- Closes the open foot of a hollow toy block for good.
- The block is an ABS cup: 32.2 mm square outside with R4.8 corners, walls 1.8 mm thick, flat rim.
- The lid becomes the block's underside and adds 2 mm to its height. The outlines must match, because the block slides through a close opening.
- The joint must hold a 90 N pull, keep water out and have no part that a child could work loose.
- It must find its place by itself before it is joined.
- Edges that a child touches are rounded.
- One for each toy, 100,000 a year.

Screws would be loose small parts and glue is slow, so the lid is welded ultrasonically. That needs the cup's own plastic, ABS, and a ridge to start the melt. The lid is injection moulded with that ridge on it.

The plate is 32.2 mm square and 2 thick, with its lower edge rounded R1.5. A ring 1.5 mm high and 1.2 wide stands 1.9 mm in from the outline. It slips inside the 1.8 mm wall with 0.1 to spare and centres the lid.

The ridge runs 0.7 mm in from the outline, over the cup's rim. It is 0.3 high and 0.5 wide at its foot, and melts down until the faces meet. Its path is about 116 mm long. Even if only its own width fuses, a 90 N pull gives 90 / (116 x 0.5) = 1.6 MPa. The unbroken path also seals the block, which a leak test should confirm.

CAD program (build123d, mm):

```python
"""Square lid."""

import functools
import math
from build123d import *

DRAFT = 1
FINE = 0.6
WELD_RIDGE = 0.3  # height of the ultrasonic weld's energy director, which melts down until the faces meet
SQUARE_SIDE, SQUARE_CORNER, ROUND_D, HEART_LOBE, HEART_LOBE_R = 33.6, 5.5, 38, (8.5, 8.8), 10.2
TRIANGLE_APOTHEM, TRIANGLE_CORNER = 13.5, 4.5
BLOCK_PLAY = 0.7
BLOCK_WALL = 1.8
BLOCK_LID = 2


def tan(angle):
    return math.tan(math.radians(angle))


def polar(radius, angle, about=(0, 0)):
    return about[0] + radius * math.cos(math.radians(angle)), about[1] + radius * math.sin(math.radians(angle))


def outline(*corners):
    """A polygon through corners (x, y), or (x, y, radius) where they are rounded."""
    with BuildSketch() as sketch:
        Polygon(*[c[:2] for c in corners], align=None)
        for x, y, radius in (c for c in corners if len(c) > 2 and c[2]):
            fillet(sketch.vertices().sort_by_distance((x, y, 0))[0], radius)
    return sketch.face()


def slab(x0, x1, y0, y1, radius=0):
    return outline((x0, y0, radius), (x1, y0, radius), (x1, y1, radius), (x0, y1, radius))


def centred(at, length, width, radius=0):
    return slab(at[0] - length / 2, at[0] + length / 2, at[1] - width / 2, at[1] + width / 2, radius)


def disc(at, diameter):
    with BuildSketch() as sketch:
        with Locations(Pos(*at[:2]) * Rot(0, 0, 90)):
            Circle(diameter / 2)
    return sketch.face()


def belt(*wheels, grow=0):
    """The outline of a belt laid anticlockwise round wheels (x, y, radius); a negative radius is a hollow."""
    wheels = [(x, y, r + grow) for x, y, r in wheels]
    normals = [math.degrees(math.atan2(b[1] - a[1], b[0] - a[0]) - math.acos((a[2] - b[2]) / math.dist(a[:2], b[:2])))
               for a, b in zip(wheels, wheels[1:] + wheels[:1])]
    with BuildSketch() as sketch:
        with BuildLine():
            for k, wheel in enumerate(wheels):
                start, end, after = normals[k - 1], normals[k], wheels[(k + 1) % len(wheels)]
                wrap = (end - start) % 360 if wheel[2] > 0 else -((start - end) % 360)
                ThreePointArc(*[polar(wheel[2], start + wrap * part, wheel) for part in (0, 0.5, 1)])
                Line(polar(wheel[2], end, wheel), polar(after[2], end, after))
        make_face()
    return sketch.face()


def inset(sketch, amount):
    if not amount:
        return sketch
    if len(sketch.edges()) == 1:
        return disc(tuple(sketch.edge().arc_center), 2 * (sketch.edge().radius - amount))
    with BuildSketch() as smaller:
        add(Face(sketch.outer_wire().offset_2d(-amount, kind=Kind.INTERSECTION)))
    return smaller.face()


def drafted(sketch, root, tip, edge=0, draft=DRAFT, wall=0):
    """The sketch drawn from height root to tip, with draft and a rounded far edge; with wall."""
    with BuildPart() as feature:
        extrude(inset(sketch, wall), amount=abs(tip - root) - wall, dir=(0, 0, 1), taper=draft)
        if edge > wall:
            fillet(feature.faces().sort_by(Axis.Z)[-1].edges(), edge - wall)
    return Pos(0, 0, root) * (feature.solid() if tip > root else feature.solid().mirror(Plane.XY))


def rising(sketch, root, tip, draft=FINE):
    """As drafted, but the sketch is the section at the tip."""
    return drafted(inset(sketch, -abs(tip - root) * tan(draft)), root, tip, draft=draft)


def straight(sketch, z0, z1):
    return drafted(sketch, z0, z1, draft=0)


def cut(*features):
    add(list(features), mode=Mode.SUBTRACT)


def weld_ridge(plan, root):
    """An energy director that stands on height root, along the rim of plan(0); plan(less) is that outline less so much all round."""
    with BuildPart() as ridge:
        add(drafted(plan(-0.25), root, root + WELD_RIDGE, draft=30))
        cut(rising(plan(0.25), root + WELD_RIDGE, root, 30))
    return ridge.part


@functools.cache
def opening(shape, less=0):
    """The outline of a sorter opening about its middle, less so much all round."""
    if shape == "square":
        return centred((0, 0), SQUARE_SIDE - 2 * less, SQUARE_SIDE - 2 * less, SQUARE_CORNER - less)
    if shape == "round":
        return disc((0, 0), ROUND_D - 2 * less)
    if shape == "triangle":
        corner = max(TRIANGLE_CORNER - less, 0.7)
        return belt(*[(*polar(2 * (TRIANGLE_APOTHEM - less - corner), angle), corner) for angle in (0, 120, 240)])
    x, y = HEART_LOBE
    return belt((-12, 0, 6), (5, 3, 21.5), (x, -y, HEART_LOBE_R), (x + 10.2, 0, -3), (x, y, HEART_LOBE_R), (5, -3, 21.5), grow=-less)


shape = "square"

plan = lambda less: opening(shape, BLOCK_PLAY + less)
with BuildPart() as lid:
    add([drafted(plan(0), BLOCK_LID, 0, 1.5), drafted(plan(BLOCK_WALL + 0.1), BLOCK_LID, BLOCK_LID + 1.5)])
    cut(straight(plan(BLOCK_WALL + 1.3), BLOCK_LID, BLOCK_LID + 2))
    add(weld_ridge(lambda less: plan(0.7 + less), BLOCK_LID))

result = lid.part
```
